We need 640 of these a year. In a robot hand's drive, two tendon spools share one shaft. The lower is fixed to the motor; the upper must turn against it in one direction to take up slack, then lock. This piece sits between them and does the locking.

Datum: top face of the lower spool, on the shaft axis.

- The lower spool is 16 mm across. Its face has four round notches, 4.3 mm across and at least 0.8 deep, on a 12 mm circle.
- The upper spool has a 12.6 mm boss that reaches down to 0.1 mm above the datum. Its 19 mm flange will be cut to match your locking form.
- Up to 1 mm is free between the two spools' faces.
- A spring presses the upper spool down with 3 N.

The tendon winds at a radius of 3 mm and pulls with up to 167 N, always anticlockwise seen from above. Slack must come out in steps of 0.5 mm or less.

The torque to lock is 167 N × 3 mm = 0.5 N m. A ring of face teeth does it in the thin gap: 19 mm outside, 13 mm bore to clear the boss, and 0.8 mm thick.

Forty-eight teeth give 2π × 3 / 48 = 0.39 mm of tendon a click. They stand near the rim, where the lever is longest. At a mean radius of 8.45 mm they share 59 N, about 1.2 N each. One flank is square and takes the tendon's pull; the other slopes, so that the upper spool rides over it against the light spring. The teeth are only 0.35 mm high, which keeps that lift short.

Four pegs underneath, cut to crescents by the bore, drop into the lower spool's notches and carry the torque on, so the ring needs no screws. Resin printing, teeth up, forms these small flanks without a mould.

The part in CadQuery (millimetres):

```python
"""Ratchet. Keyed to the lower spool's notches. A wave spring presses the upper spool into its teeth, and lets it click round to take up slack.
The origin lies on the shaft axis, 5.8 mm below the datum: the lower spool's top face is at z = 5.8."""

import cadquery as cq

HORN_PCD = 12
WHEEL_R = 9.5
LOWER_GROOVE = (2.8, 5)
RATCHET_Z, RATCHET_T, RATCHET_IN = 5.8, 0.8, 6.5
TEETH, TOOTH_IN, TOOTH_W, TOOTH_H = 48, 7.5, 0.8, 0.35  # a click takes up 0.4 mm, or 12 N
NOTCH_D = 4.3


def ratchet_teeth(z, play=0):
    """The upper tendon pulls its spool anticlockwise, against the square faces."""
    back, front = -TOOTH_W / 2, TOOTH_W / 2 + play
    # a tooth's section: x anticlockwise round the ring, y up, z outward from the axis
    tooth = (
        cq.Workplane("YZ", origin=(TOOTH_IN - 2 * play, 0, 0))
        .polyline([(back, z - 0.2), (front, z - 0.2), (front, z + play), (back, z + TOOTH_H + play)])
        .close()
        .extrude(WHEEL_R - TOOTH_IN - 0.1 + 6 * play)
    )
    teeth = cq.Workplane("XY")
    for k in range(TEETH):
        teeth.add(tooth.rotate((0, 0, 0), (0, 0, 1), 360 * k / TEETH))
    return teeth


horns = (
    cq.Workplane("XY", origin=(0, 0, LOWER_GROOVE[1]))
    .polarArray(HORN_PCD / 2, 0, 360, 4)
    .circle(NOTCH_D / 2 - 0.1)
    .extrude(RATCHET_Z - LOWER_GROOVE[1])
)
bore = cq.Workplane("XY").circle(RATCHET_IN).extrude(2 * RATCHET_Z)

ratchet = (
    cq.Workplane("XY", origin=(0, 0, RATCHET_Z))
    .circle(WHEEL_R)
    .extrude(RATCHET_T)
    .union(horns)
    .cut(bore)
    .union(ratchet_teeth(RATCHET_Z + RATCHET_T))
)

result = ratchet
```
